- Gives off a spacecraft's waste heat from a wall that never sees the sun.
- Needed: 45 W at 5 °C, reckoning with an emissivity of 0.83. The heat comes through the wall's thin skin, and not evenly.
- It lies flat on the wall. Datum: the wall's centre line and the inside of the floor. Left and right are as seen from inside the spacecraft, looking out.
- Free room: from 95 mm left of the centre line to 300 mm right of it, and from 690 to 1,380 mm high.
- To the left, to the right and above, an insulation blanket needs a 14 mm strip of bare wall for its taped hem.
- Launch at 20 g; vacuum.
- Only one a year.

At 5 °C a face of this emissivity gives off 282 W/m², so 45 W needs 0.16 m². The free room is tall and narrow, and I use most of its height: 295 mm wide and 655 mm high, 0.193 m² and 54 W.

The plate reaches from 15 mm left of the centre line to 280 mm right of it. On the right that leaves 20 mm, enough for the hem; above it leaves 35 mm.

Thickness serves to spread the heat. In 2 mm of aluminium it travels about 0.26 m before the plate cools noticeably, more than the 148 mm from the middle to a long edge. With 0.5 mm it would be 0.13 m, and the edges would do much less. The plate is laser-cut from 5052 and weighs about 1 kg, light enough to be bonded on. Its outer face is painted white, since bare aluminium would give off only about a tenth as much.

CAD program (build123d, mm):

```python
"""Tall radiator."""

from build123d import *

CLEAR = {3: 3.4, 4: 4.5, 5: 5.5, 6: 6.6, 8: 9, 10: 11, 12: 13.5, 16: 17}
BUS_Y = 820
RECESS_X = -705
RADIATOR_T = 2
RADIATORS = {
    "Tall radiator": [(-15, 690), (280, 690), (280, 1345), (-15, 1345)],
    "Stepped radiator": [(590, 460), (820, 460), (820, 1145), (430, 1145), (430, 985), (300, 985), (300, 770), (590, 770)],
    "Square radiator": [(0, 0), (190, 0), (190, 185), (0, 185)],
    "Small radiator": [(0, 0), (100, 0), (100, 110), (0, 110)],
    "Side radiator": [(0, 0), (195, 0), (195, 135), (0, 135)],
    "Wall radiator": [(0, 0), (560, 0), (560, 600), (0, 600)],
}
RADIATOR_PORTS = [(462, 920), (750, 925), (750, 820), (760, 1110)]
COLD_POSTS = [(615, 490), (785, 490), (785, 760), (325, 795), (325, 960), (455, 1120), (790, 1050)]
COLD_PORT_AT = (-31, 180)
COLD_PORT_H = 6
UNITS = {
    "Battery": ("lithium-ion battery 24 Ah 22 V with cell protection and thermistors", (180, 200, 170), 8500, [(1, 160, 470), (1, 385, 470), (1, 680, 470)]),
    "Power conditioning unit": ("power conditioning unit with peak power tracker, 28 V 1500 W", (300, 240, 170), 8500, [(1, 330, 850)]),
    "Power distribution unit": ("power distribution unit 28 V 750 W, latching current limiters and firing circuits", (200, 240, 220), 10000, [(1, 650, 850)]),
    "Computer": ("command and data computer 28 V 20 W", (280, 200, 220), 9000, [(1, 290, 1150), (1, 620, 1150)]),
    "Imaging spectrometer": ("visible and infrared imaging spectrometer 28 V 36 W", (280, 400, 380), 33000, [(1, -625, 1090)]),
    "Occultation spectrometer": ("ultraviolet and infrared occultation spectrometer 28 V 26 W", (260, 320, 340), 14000, [(1, -300, 1120)]),
    "Mass memory": ("solid-state mass memory 12 Gbit 28 V 15 W", (240, 220, 200), 8000, [(1, -250, 800)]),
    "Remote terminal": ("remote terminal unit 28 V 8 W", (280, 220, 200), 8000, [(1, -625, 740)]),
    "Attitude interface": ("attitude control interface unit 28 V 12 W", (280, 200, 200), 7000, [(1, -250, 520)]),
    "Transponder": ("S and X band transponder 28 V 14 W", (250, 190, 180), 6500, [(-1, 260, 1180), (-1, 580, 1180)]),
    "Tube amplifier": ("X band travelling-wave tube amplifier 65 W, 28 V 120 W", (380, 90, 80), 2600, [(-1, 400, 930), (-1, 400, 780)]),
    "Radio switch unit": ("waveguide switch and diplexer unit 28 V", (180, 180, 90), 4500, [(-1, 670, 420)]),
    "Stable oscillator": ("ultra-stable oscillator 28 V 5 W", (130, 130, 100), 1500, [(-1, 420, 520)]),
    "Fourier spectrometer": ("planetary Fourier spectrometer 28 V 35 W", (340, 420, 400), 31000, [(-1, RECESS_X + RADIATOR_T + 170, 970)]),
    "Camera": ("wide-angle monitoring camera 28 V 4 W", (90, 70, 270), 1600, [(-1, -542, 1245)]),
    "Inertial unit": ("inertial unit, three laser gyros and three accelerometers, 28 V 25 W", (200, 180, 120), 4300, [(-1, -660, 420), (-1, -330, 520)]),
    "Harness junction": ("harness junction box, 6 D-sub sockets of 50 ways, 5 A a pin", (300, 60, 50), 900, [(1, 330, 650), (1, -625, 480), (-1, 400, 660), (-1, -420, 685)]),
    "Magnetometer electronics": ("fluxgate magnetometer electronics 28 V 4 W", (150, 140, 100), 1500, [(-1, -180, 1150)]),
}


def outline(points, plane=Plane.XY):
    return plane * Face(Wire.make_polygon([(*p, 0) for p in points]))


def bore(d, spots, start, depth, plane=Plane.XY):
    """Holes along the plane's z from start, to be added with Mode.SUBTRACT."""
    return [(plane * Pos(*spot, start)) * Solid.make_cylinder(d / 2, depth) for spot in spots]


def plate(shape, t, *holes):
    """Flat stock from z = 0: a face or an outline, and (diameter, places) for each size of hole."""
    with BuildPart() as piece:
        extrude(outline(shape) if type(shape) is list else shape, t, dir=(0, 0, 1))
        for d, spots in holes:
            add(bore(d, spots, 0, t), mode=Mode.SUBTRACT)
    return piece.part


COLD_PORT = Plane((-UNITS["Imaging spectrometer"][1][0] / 2 - COLD_PORT_H, *COLD_PORT_AT), z_dir=(-1, 0, 0))


def inside(side, x, z):
    """A frame on the inner face of a side wall."""
    return Plane((x, side * BUS_Y, z), (1, 0, 0), (0, -side, 0)).location


COLD_LINK = inside(*UNITS["Imaging spectrometer"][3][0]) * COLD_PORT.location
COLD_LINK_AT = tuple(COLD_LINK.position)[1:]
name = "Tall radiator"

result = plate(RADIATORS[name], RADIATOR_T, *[(42, RADIATOR_PORTS), (CLEAR[5], [*COLD_POSTS, COLD_LINK_AT])] * (name == "Stepped radiator"))
```
